- Lifts a wafer robot's column 380 mm. 300 a year; clean air.
- Datum: column axis and foot plane (z 0, up); x/y, mm.
- Guide blocks: seat plane x −62, centres y ±32, z −44 and −126; M4 on 26 square.
- Column: 124 across, foot bore 109, six M5 threads on a 116.5 circle, at 20, 70, 132, 228, 290 and 340°.
- Reducer: body 74, flange 95 on z 0, twelve M3 on an 84 circle.
- Ball nut at 0/−88: body 28, flange 10 thick, four M5 on a 38 circle. At full height a bearing housing hangs 10 above z 0 there.
- Rotation motor's bracket: 59.2 out at 32°, plane z −22, M4 on 22×50.
- Chain bracket: plane y 58.5, M4 at x −55, z −84 and −68.
- Lift motor's encoder: 58 across at 51.7/−44.6; with the lift down its top is at z −26, 6 below the platform.
- Wiring, on the back's front face (x −52): clips' pillars M4 at y 32, z −120 and y −13.25, z −101; earth screws M4 at y 0, z −89 and −69; tube coupler M2.5 at y 0, z −137 and −115.
- Drive peak: 1050 N at the nut, 92 N m about x.
- Overrun: estimated 5.6 kN on three buffers, below (x −56.5, y 0, ±40, z −158) or above (61/38, −54/±56).

A level platform must hang rigidly from an upright back, with seats facing five ways. Milled from solid it would start as a block of 143 × 180 × 160 mm, about 11 kg, most of it cut away. I cast it in A356 and mill the seats.

- **Form:** a 20 mm platform on a channel. Two cheeks run from the platform down to the back's foot and brace the corner between them.
- **Casting:** 1° of draft takes the cheeks from 6 mm at the foot to 10.8 mm under the platform, where bending is greatest. Inside corners are cast with radii of at least 3 mm; the main seats carry 2.5 mm of stock.
- **Back:** 11 mm thick at its foot, spot-faced to 10 mm under the block screws' heads.
- **Nut seat:** 12 mm deep. On top of the platform, the 10 mm flange and its screws would strike the bearing housing at full height. The 8 mm left is threaded M5.
- **Column seat:** a ring 2 mm high centres the column's bore.

CAD program (CadQuery, mm):

```python
"""Carriage. The column's seat lies on z = 0.

Sizes that end in _Z, and points given with a height, count from the robot's underside, 196 lower with the lift down.
"""

import math
import cadquery as cq

OVERTRAVEL = 2  # from each end of the stroke to its buffers
PLATE_R = 125
FLOOR_Z = 22
UPRIGHT_X = -90
REDUCER_20 = dict(flange=95, bolts=(84, 12), body=74)
RAIL_Y = 32
BLOCK_H = 28
BLOCK_HOLES = 26
BLOCK_Z = (70, 152)
SCREW_AT = (0, -88)
NUT_D = 28
NUT_BOLTS = 38
NUT_FLATS = 40
NUT_SINK = 12
LIFT_BELT_ANGLE = 40
LIFT_CENTRES = 67.5
PLATFORM_Z, PLATFORM_T, MOTOR_PAD = 196, 20, 2
PLATFORM_RIM, NUT_EAR, MOTOR_EAR = 3, (60, 25, 12), (68, 19, 8)  # each ear's width, its reach past the axis that it carries, its corners
PAD_SHAPE, PAD_Y, PAD_DRAFT = (31, 15, 6), 24, 20  # the rotation motor's pads
NUT_SEAT, NIPPLE_WAY_W, SPOT_FACE_D = (50, 42, 10), 20, {4: 10, 5: 11}
BACK_X, BACK_T, BACK_W, BACK_SEAT = UPRIGHT_X + BLOCK_H, 11, 118, 10  # thickness and width at the foot; thickness under the screws' heads
CHEEK_T, CHEEK_TIP_X, CAST_STOCK, DRAFT, CAST_R = 6, 4, 2.5, 1, 3
BUFFER_H = 14
MOTOR_RELIEF_D, MOTOR_RELIEF = 64, 5  # in the platform, over the lift motor's encoder
JUNCTION_W, JUNCTION_Z = 14, (50, 134)  # pad in the carriage, where the column's harness meets the trunk
CHAIN_BRACKET_Z = (102, 148)
CHAIN_SEAT_Y = 58.5
CHAIN_BRACKET_SCREWS = [(-55, 112), (-55, 128)]  # x, height
COLUMN_D = 124
COLUMN_SPIGOT = 109
COLUMN_BOLTS = 116.5
COLUMN_SCREW_ANGLES = (20, 70, 132, 228, 290, 340)
ROTATION_BELT_ANGLE = 32
ROTATION_CENTRES = 59.2
BRACKET_PITCH = (22, 50)
CLIP_LEG = 8
TRUNK_CLIP = 10.5
TWIST_Z = 95  # the harness twists above a clip on the axis
COUPLER_PITCH = 4
COUPLER_Z = 70
METRIC = {2.5: (2.9, 0.45), 3: (3.4, 0.5), 4: (4.5, 0.7), 5: (5.5, 0.8)}  # clearance hole, pitch
HEAD_SINK = {5: 5.5}  # from a face to the seat of a sunk head
RIM_BREAK = 0.5
THREAD_L = {4: 10}  # of a blind thread, where there is room
WIDE_PILOT_PLAY = 0.12
PILOT_H = 2


def polar(r, angle):
    return r * math.cos(math.radians(angle)), r * math.sin(math.radians(angle))


def grid(dx, dy, x=0, y=0):
    return [(x + i * dx / 2, y + j * dy / 2) for i in (-1, 1) for j in (-1, 1)]


def thread(m, depth=None):
    """Blind threads, drilled three pitches deeper: the sizes for cboreHole."""
    depth = depth or THREAD_L[m]
    pitch = METRIC[m][1]
    return m - pitch, m, depth, depth + 3 * pitch


def oblong(x0, x1, y0, y1, r):
    return (
        cq.Sketch()
        .push([((x0 + x1) / 2, (y0 + y1) / 2)])
        .rect(x1 - x0, y1 - y0)
        .reset()
        .vertices()
        .fillet(r)
    )


def level(z, x=0, y=0):
    return cq.Workplane("XY", origin=(x, y, z))


def motor_plane(z):
    """Looks down from the height z, on the rotation motor's axis, with x along the belt."""
    return cq.Workplane(
        cq.Plane(
            origin=(*polar(ROTATION_CENTRES, ROTATION_BELT_ANGLE), z),
            xDir=(*polar(1, ROTATION_BELT_ANGLE), 0),
            normal=(0, 0, -1),
        )
    )


BLOCK_SCREWS = [p for y in (-RAIL_Y, RAIL_Y) for z in BLOCK_Z for p in grid(BLOCK_HOLES, BLOCK_HOLES, y, z)]
CARRIAGE_FOOT = FLOOR_Z + BUFFER_H + OVERTRAVEL - PLATFORM_Z
COLUMN_SCREWS = [polar(COLUMN_BOLTS / 2, a) for a in COLUMN_SCREW_ANGLES]
COLUMN_SCREW_SEAT = MOTOR_RELIEF + HEAD_SINK[5] - PLATFORM_T
PILLARS = [(RAIL_Y, BLOCK_Z[0] + 6), (-TRUNK_CLIP / 2 - CLIP_LEG, TWIST_Z)]  # each carries a P-clip; y, height
EARTH_POINTS = [(0, 107), (0, 127)]  # on bare metal; y, height
COUPLER_SCREWS = [(0, COUPLER_Z + s * (1.5 * COUPLER_PITCH + 5)) for s in (-1, 1)]


def platform_outline(z):
    r, ease = COLUMN_D / 2 + PLATFORM_RIM, 5
    rear = BACK_X - 15
    nut_x, nut_y, nut_r = NUT_EAR[0] / 2, SCREW_AT[1] - NUT_EAR[1], NUT_EAR[2]
    ear_x, ear_y, ear_r = ROTATION_CENTRES + MOTOR_EAR[1], MOTOR_EAR[0] / 2, MOTOR_EAR[2]
    # centres of the roundings between the ears and the round rim
    nut_root = -math.sqrt((r + ease) ** 2 - (nut_x + ease) ** 2)
    ear_root = math.sqrt((r + ease) ** 2 - (ear_y + ease) ** 2)
    k = r / (r + ease)

    def ear(x, y):
        return polar(math.hypot(x, y), ROTATION_BELT_ANGLE + math.degrees(math.atan2(y, x)))

    return (
        level(z)
        .moveTo(rear, r - ease)
        .lineTo(rear, ease - r)
        .tangentArcPoint((rear + ease, -r), relative=False)
        .lineTo(-nut_x - ease, -r)
        .tangentArcPoint((-nut_x, -r - ease), relative=False)
        .lineTo(-nut_x, nut_y + nut_r)
        .tangentArcPoint((-nut_x + nut_r, nut_y), relative=False)
        .lineTo(nut_x - nut_r, nut_y)
        .tangentArcPoint((nut_x, nut_y + nut_r), relative=False)
        .lineTo(nut_x, nut_root)
        .tangentArcPoint((k * (nut_x + ease), k * nut_root), relative=False)
        .tangentArcPoint(ear(k * ear_root, -k * (ear_y + ease)), relative=False)
        .tangentArcPoint(ear(ear_root, -ear_y), relative=False)
        .lineTo(*ear(ear_x - ear_r, -ear_y))
        .tangentArcPoint(ear(ear_x, ear_r - ear_y), relative=False)
        .lineTo(*ear(ear_x, ear_y - ear_r))
        .tangentArcPoint(ear(ear_x - ear_r, ear_y), relative=False)
        .lineTo(*ear(ear_root, ear_y))
        .tangentArcPoint(ear(k * ear_root, k * (ear_y + ease)), relative=False)
        .tangentArcPoint((0, r), relative=False)
        .lineTo(rear + ease, r)
        .tangentArcPoint((rear, r - ease), relative=False)
        .close()
    )


def carriage_casting():
    """A platform on a channel, with stock on its back and on the motor's pads."""
    under, rear, face = -PLATFORM_T, BACK_X - CAST_STOCK, BACK_X + BACK_T
    outer, inner, slope = BACK_W / 2, BACK_W / 2 - CHEEK_T, math.tan(math.radians(DRAFT))
    height = under - CARRIAGE_FOOT
    lean = height * slope
    hollow = (
        level(under)
        .placeSketch(oblong(face + lean, PLATE_R, lean - inner, inner - lean, CAST_R + 1))
        .extrude(-height, taper=-DRAFT)
    )
    front = (
        cq.Workplane("XZ")
        .polyline([(face + 8, CARRIAGE_FOOT), (PLATE_R, CARRIAGE_FOOT), (PLATE_R, under), (CHEEK_TIP_X, under)])
        .close()
        .extrude(BACK_W, both=True)
    )
    channel = (
        level(CARRIAGE_FOOT)
        .placeSketch(oblong(rear - 3, CHEEK_TIP_X + 10, -outer, outer, 2))
        .extrude(height, taper=-DRAFT)
        .cut(hollow)
        .cut(front)
    )
    pads = (
        motor_plane(under)
        .placeSketch(
            cq.Sketch()
            .push([(0, -PAD_Y), (0, PAD_Y)])
            .rect(*PAD_SHAPE[:2])
            .reset()
            .vertices()
            .fillet(PAD_SHAPE[2])
        )
        .extrude(MOTOR_PAD + CAST_STOCK, taper=PAD_DRAFT)
    )
    casting = platform_outline(under).extrude(PLATFORM_T, taper=-DRAFT).union(channel).union(pads)
    underside = casting.faces("|Z").faces(">Z[-2]").val()
    return casting.newObject([edge for root in underside.innerWires() for edge in root.Edges()]).fillet(CAST_R)


pad = -PLATFORM_T - MOTOR_PAD
back_seat = cq.Workplane("YZ", origin=(BACK_X + BACK_SEAT, 0, -PLATFORM_Z))  # y, height

pilot = (
    cq.Workplane("XY")
    .circle((COLUMN_SPIGOT - WIDE_PILOT_PLAY) / 2)
    .circle((REDUCER_20["flange"] + 2) / 2)
    .extrude(PILOT_H)
    .faces(">Z")
    .edges(cq.selectors.RadiusNthSelector(-1))
    .chamfer(RIM_BREAK)
)

# seat of the guide blocks
behind = cq.Workplane("YZ", origin=(BACK_X, 0, 0)).rect(4 * PLATE_R, 4 * PLATE_R).extrude(-PLATE_R)

# seat of the chain bracket
low, high = [z - PLATFORM_Z for z in CHAIN_BRACKET_Z]
chain_seat = cq.Workplane("XY", origin=(BACK_X, CHAIN_SEAT_Y, low - 1)).box(
    -BACK_X, BACK_W - CHAIN_SEAT_Y, high - low + 2, centered=False
)

carriage = carriage_casting().cut(behind).union(pilot).cut(chain_seat)
carriage = carriage.copyWorkplane(motor_plane(pad)).rect(40, 70).cutBlind(CAST_STOCK)

# the reducer
bolts_d, bolts_n = REDUCER_20["bolts"]
carriage = (
    carriage.copyWorkplane(level(0))
    .cskHole(REDUCER_20["body"], REDUCER_20["body"] + 1, 90)
    .polarArray(bolts_d / 2, 0, 360, bolts_n)
    .cboreHole(*thread(3, 8))
)

# the lift motor's relief
lift_x, lift_y = polar(LIFT_CENTRES, LIFT_BELT_ANGLE)
carriage = (
    carriage.copyWorkplane(level(-PLATFORM_T, SCREW_AT[0] + lift_x, SCREW_AT[1] + lift_y))
    .circle(MOTOR_RELIEF_D / 2)
    .cutBlind(MOTOR_RELIEF)
)

# the column's screws
carriage = (
    carriage.copyWorkplane(level(COLUMN_SCREW_SEAT))
    .pushPoints(COLUMN_SCREWS)
    .circle(METRIC[5][0] / 2)
    .cutBlind(PLATFORM_T)
    .pushPoints(COLUMN_SCREWS)
    .circle(SPOT_FACE_D[5] / 2)
    .cutBlind(-17)
)

# the nut's seat, open at its grease nipple
seat_w, seat_h, seat_r = NUT_SEAT
carriage = (
    carriage.copyWorkplane(level(0, *SCREW_AT))
    .placeSketch(oblong(-seat_w / 2, seat_w / 2, -seat_h / 2, seat_h / 2, seat_r))
    .cutBlind(-NUT_SINK)
    .moveTo(0, -NUT_FLATS / 2)
    .rect(NIPPLE_WAY_W, NUT_FLATS)
    .cutBlind(-NUT_SINK)
    .copyWorkplane(level(-NUT_SINK, *SCREW_AT))
    .cskHole(NUT_D, NUT_D + 1, 90)
    .polarArray(NUT_BOLTS / 2, 45, 360, 4)
    .hole(5)
)

# the back: guide blocks, clips, harness junction, earth points and coupler
carriage = (
    carriage.copyWorkplane(back_seat)
    .pushPoints(BLOCK_SCREWS)
    .circle(METRIC[4][0] / 2)
    .cutBlind(-BACK_SEAT)
    .pushPoints(PILLARS + EARTH_POINTS)
    .circle(4 / 2)
    .cutBlind(-BACK_SEAT)
    .pushPoints(BLOCK_SCREWS + PILLARS)
    .circle(SPOT_FACE_D[4] / 2)
    .cutBlind(10)
    .copyWorkplane(back_seat)
    .placeSketch(oblong(-JUNCTION_W / 2, JUNCTION_W / 2, *JUNCTION_Z, 4.5))
    .cutBlind(BACK_SEAT)
    .pushPoints(COUPLER_SCREWS)
    .cboreHole(*thread(2.5, 6))
)

# the rotation motor's bracket and the chain bracket
carriage = (
    carriage.copyWorkplane(motor_plane(pad))
    .rarray(*BRACKET_PITCH, 2, 2)
    .cboreHole(*thread(4))
    .copyWorkplane(cq.Workplane("ZX", origin=(0, CHAIN_SEAT_Y, -PLATFORM_Z)))
    .pushPoints([(z, x) for x, z in CHAIN_BRACKET_SCREWS])
    .cboreHole(*thread(4))
)

result = carriage
```
